Peg trolleys for yarn bobbins roll on a rectangular deck frame, 1,720 x 860 outside. You are designing its long member. Take the middle of its length as zero.

- At both ends it meets a 50.8 mm square cross tube at a right angle, flush above and below.
- Bearers 50.8 high butt against its inner face at 0 and ±624.
- A 3 mm deck sheet lies on top.
- When only one face of the trolley is loaded, each outer bearer pushes it up or down by about 150 N, while the middle bearer holds it. It should give less than 1 mm.
- No open tube ends, as lint collects in them and hands touch the corners.
- 300 a year.

The load is small and stiffness matters more than strength. A square tube of 50.8 with a 3.2 wall in S235 lies flush with the cross tubes and bearers, so the deck sheet gets one flat bed.

Treated as a cantilever from the middle bearer, 150 N at 624 bends it by about 0.25 mm and stresses it to some 10 MPa. The wall is there for welding and knocks.

I saw both ends at 45°, 1,720 on the long side and 1,618.4 on the short one. The mitres close the frame's corners without end caps, and the saw does the whole job.

CAD program (CadQuery, mm):

```python
"""Deck side, standing on one end: the brief's zero is at z = 860, and +x is the long, outer side."""

import cadquery as cq

DECK_L = 1720
TUBE_W = 50.8
WALL = 3.2


def bar(w, h, wall, length):
    """A sawn length of a section, standing on z = 0."""
    outer = cq.Workplane("XY").rect(w, h).extrude(length).edges("|Z").fillet(1.5 * wall)
    inner = (
        cq.Workplane("XY")
        .rect(w - 2 * wall, h - 2 * wall)
        .extrude(length)
        .edges("|Z")
        .fillet(0.5 * wall)
    )
    return outer.cut(inner)


# The side view, with both ends mitred at 45 degrees
mitred = (
    cq.Workplane("XZ")
    .polyline([
        (TUBE_W, -TUBE_W / 2),
        (TUBE_W, DECK_L + TUBE_W / 2),
        (-TUBE_W, DECK_L - 1.5 * TUBE_W),
        (-TUBE_W, 1.5 * TUBE_W),
    ])
    .close()
    .extrude(TUBE_W, both=True)
)

result = bar(TUBE_W, TUBE_W, WALL, DECK_L).intersect(mitred)
```
